An optical encoder reads a glass disc across a 0.4 mm gap. The disc sits on the motor's shaft, and the reading head on a carrier screwed to the rear bracket. Tolerances along the motor add up to half a millimetre, so something between carrier and bracket must set the gap at assembly. That is this part.

Centre everything on the shaft. The bracket's face is flat from 32 to 73 mm diameter. The carrier's foot is flat out to 58 mm, and its 31.96 mm pilot passes through into the bracket. Three M3 screws on a 43 mm circle, at 30°, 150° and 270°, clamp the joint. The place is dry, but reaches about 100 °C. One goes into each motor, 6,000 a year, with the thickness picked by measurement.

A set of flat rings, from 0.1 to 0.6 mm thick, covers the half millimetre of spread; the nominal one is 0.3 mm. One die pierces and blanks every thickness, so the set needs no further tooling.

Stainless 304 can be had as thin, even strip and needs no plating, which would add to a thickness that matters.

The ring is 56 mm outside, just within the carrier's foot, so the carrier is supported nearly to its edge and doesn't tilt as the screws are tightened. The 32.5 mm bore clears the pilot, which alone centres the carrier. Three 3.4 mm holes pass the screws, with 3.5 mm of metal left toward the bore.

CAD program (build123d, mm):

```python
"""Encoder shim."""

import math
from build123d import *

SHIM = (56, 32.5, 0.3)  # under the carrier, chosen from 0.1 to 0.6 to set the reading gap: outside, bore, thickness
CARRIER_PCD = 43
CARRIER_ANGLES = range(30, 360, 120)
MIN = (Align.CENTER, Align.CENTER, Align.MIN)


def polar(radius, degrees):
    return (radius * math.cos(math.radians(degrees)), radius * math.sin(math.radians(degrees)))


def circle_of(pcd, angles):
    return [polar(pcd / 2, a) for a in angles]


def tube(outside, bore, length, edge=0):
    with BuildPart() as ring:
        Cylinder(outside / 2, length, align=MIN)
        Hole(bore / 2)
        if edge:
            chamfer(ring.edges().filter_by(GeomType.CIRCLE), edge)
    return ring.part


CARRIER_SCREWS = circle_of(CARRIER_PCD, CARRIER_ANGLES)

with BuildPart() as shim:
    add(tube(*SHIM))
    with Locations(*CARRIER_SCREWS):
        Hole(3.4 / 2)

result = shim.part
```
